Two of a cargo drone's four arms fold to their own left, and each needs a root piece that joins the arm's tube to the frame's hinge fork; that makes 600 a year. Take x outward along the tube's axis, y left and z up. The fork's flat face is at x = -14 and its ears leave 59 mm, centred on z = 0. An upright 12 mm pin at x = 0, y = 42 runs in two bushes for 14 mm seats, with 1 mm flanges; a 1.5 mm friction ring lies below, and disc springs above press the piece on it with 5.4 kN. The arm folds by 120° about the pin, until the piece meets the fork's edge at x = -14, y = 38.2. The 50 mm tube starts at x = 0 and is bonded in, with an upright M6 bolt at x = 42. An 8 mm latch bolt at y = -42 swings up into place from below, and pulls with up to 1.45 kN on a 21 mm washer at x = 14. Cables need a 34 mm way. Rotor lift is 696 N at x = 815.

The pin's bores, the stop face and the tube's socket must agree closely, and lift bends the root with 567 N m. I mill it from one block of 7075-T6 in three set-ups.

It is 56 mm high, which leaves room in the fork for the bush flange above and the friction ring below. The knuckle is two eyes 16 mm thick with 24 mm between them. Material there would add weight without holding a bush, and the eyes can do without it: the springs' 5.4 kN, 12 mm from an eye's root, bends its 28 x 16 mm section with 65 N m, which gives about 54 MPa. Only the knuckle's corner next to the fork is rounded, so that it can turn; the outer side stays flat at y = 56 and stops the folded arm.

The socket is 66 mm deep and bored to 50.1 mm, for a thin line of epoxy. Its weakest section is at the cross bolt. Even if the tube carried nothing there, 538 N m gives about 75 MPa.

On the other side a lug takes the latch. Its 9.4 mm slot opens downward and ends 4 mm above the bolt's axis, so the bolt stops in the right place; 7.3 mm of metal stays outside the slot. The cable way's mouth is flared by 2 mm so that the cables don't rub on an edge.

The model, in build123d:

```python
"""Hinge tongue left. For the arms that fold to their own left."""

import math
from collections import namedtuple
from build123d import *

CABLE_BORE = 34
STOP_X = -14
PIN_Y = 42
BUSH_D = 14
KNUCKLE_R, KNUCKLE_GAP, TONGUE_H = 14, 24, 56
SOCKET_R, SOCKET_END, BOND, CROSS_BOLT_X = 29, 66, 0.1, 42
BOLT_Y = -42
BOLT_SLOT = 9.4
LUG_Y, LUG_ZS, LUG_END, LUG_FILLET = -54, (-9, 12), 14, 7.5
TUBE_D = 50
PITCH = {3: 0.5, 4: 0.7, 5: 0.8, 6: 1, 8: 1.25, 10: 1.5, 16: 1}
CLEAR = {3: 3.4, 4: 4.5, 5: 5.5, 6: 6.6, 8: 9, 10: 10.5}
UP = (Align.CENTER, Align.CENTER, Align.MIN)
X = Vector(1, 0, 0)
Z = Vector(0, 0, 1)


def sin(angle):
    return math.sin(math.radians(angle))


def cos(angle):
    return math.cos(math.radians(angle))


def facing(at, direction):
    """A place whose z axis has the given direction."""
    return Plane(origin=tuple(at), z_dir=tuple(direction)).location


def rounded_path(corners, closed):
    """Lines through (point, radius) corners, each rounded by its radius."""
    marks = []
    for k, (p, r) in enumerate(corners):
        if not r or not closed and k in (0, len(corners) - 1):
            marks.append([p])
            continue
        a, b = (corners[k - 1][0] - p).normalized(), (corners[(k + 1) % len(corners)][0] - p).normalized()
        half = a.get_angle(b) / 2
        marks.append([p + a * r * cos(half) / sin(half), p + (a + b).normalized() * (r / sin(half) - r), p + b * r * cos(half) / sin(half)])
    edges = []
    for k, mark in enumerate(marks):
        if len(mark) == 3:
            edges.append(Edge.make_three_point_arc(*mark))
        following = marks[(k + 1) % len(marks)][0]
        if (closed or k < len(marks) - 1) and (following - mark[-1]).length > 1e-6:
            edges.append(Edge.make_line(mark[-1], following))
    return Wire(edges)


def upward(wire):
    face = Face(wire)
    return face if face.normal_at().Z > 0 else -face


def outline(corners):
    """A face from (x, y, corner radius)."""
    return upward(rounded_path([(Vector(x, y), r) for x, y, r in corners], True))


def belt(circles):
    """The face inside a belt round (x, y, radius) circles, listed anticlockwise."""
    normals = [math.degrees(math.atan2(b[1] - a[1], b[0] - a[0]) - math.acos((a[2] - b[2]) / math.dist(a[:2], b[:2])))
               for a, b in zip(circles, circles[1:] + circles[:1])]
    on = lambda c, angle: Vector(c[0] + c[2] * cos(angle), c[1] + c[2] * sin(angle))
    edges = []
    for k, c in enumerate(circles):
        if c[2]:
            edges.append(Edge.make_three_point_arc(on(c, normals[k - 1]), on(c, normals[k - 1] + (normals[k] - normals[k - 1]) % 360 / 2), on(c, normals[k])))
        edges.append(Edge.make_line(on(c, normals[k]), on(circles[(k + 1) % len(circles)], normals[k])))
    return upward(Wire(edges))


def pad(face, plane, amount, mode=Mode.ADD):
    """Extrudes a flat face from a plane into the part that is being built."""
    extrude(plane * face, amount, dir=plane.z_dir, mode=mode)


def panel(xs, ys, r):
    return outline([(x, y, r) for x, y in ((xs[0], ys[0]), (xs[1], ys[0]), (xs[1], ys[1]), (xs[0], ys[1]))])


Bore = namedtuple("Bore", "at along d depth kind", defaults=["plain"])  # kind: plain, sunk (countersunk 1 deep), ream, tap (through) or blind tap


def drill(bores):
    """Cuts holes; a blind tapped one is drilled three pitches past its thread."""
    cutters = []
    for b in bores:
        at, along = Vector(b.at), Vector(b.along).normalized()
        cutters.append(Solid.make_cylinder(b.d / 2, b.depth + 1, Plane(at - along, z_dir=along)))
        if b.kind == "blind tap":
            cutters[-1] = cutters[-1].fuse(Solid.make_cylinder((b.d - PITCH[b.d]) / 2, b.depth + 3 * PITCH[b.d], Plane(at, z_dir=along)))
        if b.kind == "sunk":
            cutters[-1] = cutters[-1].fuse(Solid.make_cone(b.d / 2 + 1, b.d / 2 - 1, 2, Plane(at, z_dir=along)))
    add(cutters, mode=Mode.SUBTRACT)


TONGUE_BORES = [Bore((0, PIN_Y, TONGUE_H / 2), -Z, BUSH_D, TONGUE_H, "ream"), Bore((CROSS_BOLT_X, 0, TONGUE_H / 2), -Z, CLEAR[6], TONGUE_H)]
TONGUE_MOUTH, TONGUE_SLOT_END, KNUCKLE_ROOT = 2, 4 - BOLT_SLOT / 2, SOCKET_R + 1


def socket_section():
    with BuildSketch() as section:
        Circle(SOCKET_R)
        Rectangle(4 * SOCKET_R, TONGUE_H, mode=Mode.INTERSECT)
    return section.sketch.face()


def tongue_section(hand):
    """Across the arm: latch lug, socket and knuckle."""
    with BuildSketch() as section:
        add(socket_section())
        add(panel((LUG_Y, 0), [hand * z for z in LUG_ZS], 3))
        fillet([v for v in section.vertices() if -SOCKET_R < v.X < -SOCKET_R / 2], LUG_FILLET)
        add(panel((0, PIN_Y + KNUCKLE_R), (-TONGUE_H / 2, TONGUE_H / 2), 0))
        add(panel((KNUCKLE_ROOT, 2 * PIN_Y), (-KNUCKLE_GAP / 2, KNUCKLE_GAP / 2), LUG_FILLET), mode=Mode.SUBTRACT)
    return section.sketch.face()


hand = 1

with BuildPart() as part:
    pad(tongue_section(hand), Plane.YZ.offset(STOP_X), LUG_END - STOP_X)
    pad(socket_section(), Plane.YZ.offset(LUG_END), SOCKET_END - LUG_END)
    fillet(part.edges().filter_by(Axis.Z).group_by(Axis.Y)[-1].group_by(Axis.X)[0], KNUCKLE_R)
    pad(belt([(BOLT_Y, hand * z, BOLT_SLOT / 2) for z in (TONGUE_SLOT_END, -SOCKET_R)]), Plane.YZ.offset(STOP_X), LUG_END - STOP_X, Mode.SUBTRACT)
    drill([Bore((SOCKET_END, 0, 0), -X, TUBE_D + BOND, SOCKET_END), Bore((STOP_X, 0, 0), X, CABLE_BORE, -STOP_X), *TONGUE_BORES])
    with Locations(facing((STOP_X, 0, 0), X)):
        Cone(CABLE_BORE / 2 + TONGUE_MOUTH, CABLE_BORE / 2, TONGUE_MOUTH, align=UP, mode=Mode.SUBTRACT)

result = part.part
```
